- Job: slides along an arm tube of a therapy machine and carries the bar of a limb support; a hand lever locks it.
- Tube: aluminium, flat oval, 31.75 × 15.875 mm. Datum: its centre.
- Lever: M6 stud, 10 mm long, nylon tip, pressing on the tube's rounded edge.
- Bar: steel, 32 mm wide, 6.35 mm thick, on the opposite side, its face 28 mm from the datum. Two M5 × 16 screws, 16 mm apart along the tube.
- The bar reaches 135 mm sideways to the limb, which weighs 52 N; play may let the support sag by 3 mm at most.
- Moved by hand for each patient, close to the skin.
- Yearly need: 400.

The limb twists the slider with 52 × 0.135 = 7 N m. The oval tube resists that by its shape, so the lever only has to stop sliding. What the patient would notice is play. I allow 0.15 mm all round. On the oval's 16 mm flats that lets the slider roll by about 1°, or 2.5 mm at the limb, and less once the lever presses. Along the tube, a way 42 mm long keeps tipping to about 1 mm at 135 mm.

A block of that length would be heavy, so only the middle 30 mm is full height. Beyond it the way runs on in a thin oval collar, 3.35 mm thick. The block is 29 mm wide with 6 mm corner radii, since it sits near the arm. Those radii run only along the tube: left square, the outer edges round the end faces of block and collar could scratch the patient or the hand that moves the slider. So I round them by 1 mm.

On the lever's side 8 mm of metal hold the M6 thread. On the bar's side there are 12 mm, and the M5 screws use 9.7 of them.

I mill it from aluminium 6061 standing on end, so the oval way is cut through in one set-up and stays straight. It is anodised black.

The part in FreeCAD (millimetres):

```python
"""Slider."""

import FreeCAD as App
import Part
from FreeCAD import Vector

TUBE_H = 31.75
TUBE_W = 15.875
TUBE_PLAY = 0.15
SLIDER_L, SLIDER_BLOCK_L, SLIDER_W, SLIDER_TOP, SLIDER_FOOT, SLIDER_R, SLIDER_COLLAR, SLIDER_PITCH = 42, 30, 29, 24, 28, 6, 3.5, 16
SLIDER_EDGE = 1  # rounds the end faces' outer edges, which skin and hands touch


def rod(d, y0, y1, x=0):
    return Part.makeCylinder(d / 2, abs(y1 - y0), Vector(x, min(y0, y1), 0), Vector(0, 1, 0))


def oval(grow, length):
    x = -length / 2
    r = TUBE_W / 2 + grow
    y = (TUBE_H - TUBE_W) / 2
    section = Part.Wire([
        Part.LineSegment(Vector(x, -y, -r), Vector(x, y, -r)).toShape(),
        Part.Arc(Vector(x, y, -r), Vector(x, y + r, 0), Vector(x, y, r)).toShape(),
        Part.LineSegment(Vector(x, y, r), Vector(x, -y, r)).toShape(),
        Part.Arc(Vector(x, -y, r), Vector(x, -y - r, 0), Vector(x, -y, -r)).toShape(),
    ])
    return Part.Face(section).extrude(Vector(length, 0, 0))


SLIDER_SCREWS = [way * SLIDER_PITCH / 2 for way in (1, -1)]

slider = Part.makeBox(SLIDER_BLOCK_L, SLIDER_TOP + SLIDER_FOOT, SLIDER_W,
                      Vector(-SLIDER_BLOCK_L / 2, -SLIDER_FOOT, -SLIDER_W / 2))
slider = slider.makeFillet(SLIDER_R, [e for e in slider.Edges if e.BoundBox.XLength > SLIDER_BLOCK_L / 2])
slider = slider.fuse(oval(SLIDER_COLLAR, SLIDER_L)).removeSplitter()

end_faces = [f for f in slider.Faces if f.BoundBox.XLength < 0.01]
slider = slider.makeFillet(SLIDER_EDGE, [e for f in end_faces for e in f.OuterWire.Edges])

slider = slider.cut(oval(TUBE_PLAY, 2 * SLIDER_L))
slider = slider.cut(rod(6, 0, SLIDER_TOP))
for x in SLIDER_SCREWS:
    slider = slider.cut(rod(5, 0, -SLIDER_FOOT, x))

result = slider
Part.show(result)
```
